To guide a picking arm, a 45 g camera of 56 × 18 × 18 mm looks past the gripper, and this piece holds it on the gripper's side plate. From the first of two M3 threads in that plate, 14 mm apart along the arm, the camera's body begins 54 mm further out and has M3 threads at 72 and 100; its outer face lies 7 mm outside the plate's. Lock nuts, 9.2 mm across their corners, stand 32 mm out, 21 to either side of the line, and twigs may press the free end with 20 N; ten a year.

The camera stands 7 mm outside the plate, so the piece needs a step. I mill it from one bar of 6061-T6, which keeps the camera square to the arm without setting a bend.

The foot is 12 mm thick, 7 for the step and 5 for the arm, and 33 mm long round its two screws. M3x16 screws pass through it and grip 4 mm of the plate.

Beyond the foot runs an arm 5 mm thick and 18 mm wide, as wide as the camera. That fits easily between the lock nuts, which leave 33 mm. Its end lies 94 mm past the foot, so 20 N bend it with 1.9 N·m: 25 MPa on 75 mm³.

All four holes are 3.4 mm and are screwed from outside, so the camera comes off without touching the gripper.

The model, in build123d:

```python
"""Camera bracket. The plate's first thread opens at x = 446, y = -35.76, z = 0; x runs out along the arm, and -y points away from the plate."""

from build123d import *

UP = (0, 0, 1)
RIGHT = (0, -1, 0)


def spot(x, y, z, way=UP):
    return Location(Plane((x, y, z), z_dir=way))


def grid(xs, ys, z, way=UP):
    return [spot(x, y, z, way) for x in xs for y in ys]


CLEAR = {3: 3.4, 4: 4.5, 5: 5.5, 6: 6.6, 8: 9, 10: 11}
SEAT_HALF = 31
CHEEK_T = 4.76
CHEEK_OUT = SEAT_HALF + CHEEK_T
CHEEK_HOLES = grid((446, 460), [0], CHEEK_T)
CAMERA_X = 500
CAMERA_L = 56
CAMERA_DROP = 7
CAMERA_PLATE = 5
CAMERA_SCREWS = [spot(x, -CHEEK_OUT - CAMERA_DROP - CAMERA_PLATE, 0, RIGHT) for x in (CAMERA_X + 18, CAMERA_X + 46)]
HIGH = (Align.CENTER, Align.CENTER, Align.MAX)
CUT = Mode.SUBTRACT


def bore(spots, d, depth):
    with Locations(*spots):
        Cylinder(d / 2, depth, align=HIGH, mode=CUT)


def block(x0, x1, y0, y1, z0, z1, r=0, mode=Mode.ADD, plane=Plane.XY):
    with BuildSketch(plane.offset(z0)) as outline:
        with Locations(((x0 + x1) / 2, (y0 + y1) / 2)):
            RectangleRounded(x1 - x0, y1 - y0, r) if r else Rectangle(x1 - x0, y1 - y0)
    extrude(outline.sketch, z1 - z0, mode=mode)


top, low = -CHEEK_OUT, -CHEEK_OUT - CAMERA_DROP - CAMERA_PLATE
with BuildPart() as bracket:
    block(CHEEK_HOLES[0].position.X - 7, CAMERA_X + CAMERA_L + 10, low, low + CAMERA_PLATE, -9, 9)
    block(CHEEK_HOLES[0].position.X - 7, CHEEK_HOLES[1].position.X + 12, low, top, -9, 9)
    bore([spot(s.position.X, low, 0, RIGHT) for s in CHEEK_HOLES], CLEAR[3], top - low)
    bore(CAMERA_SCREWS, CLEAR[3], CAMERA_PLATE)

result = bracket.part
```
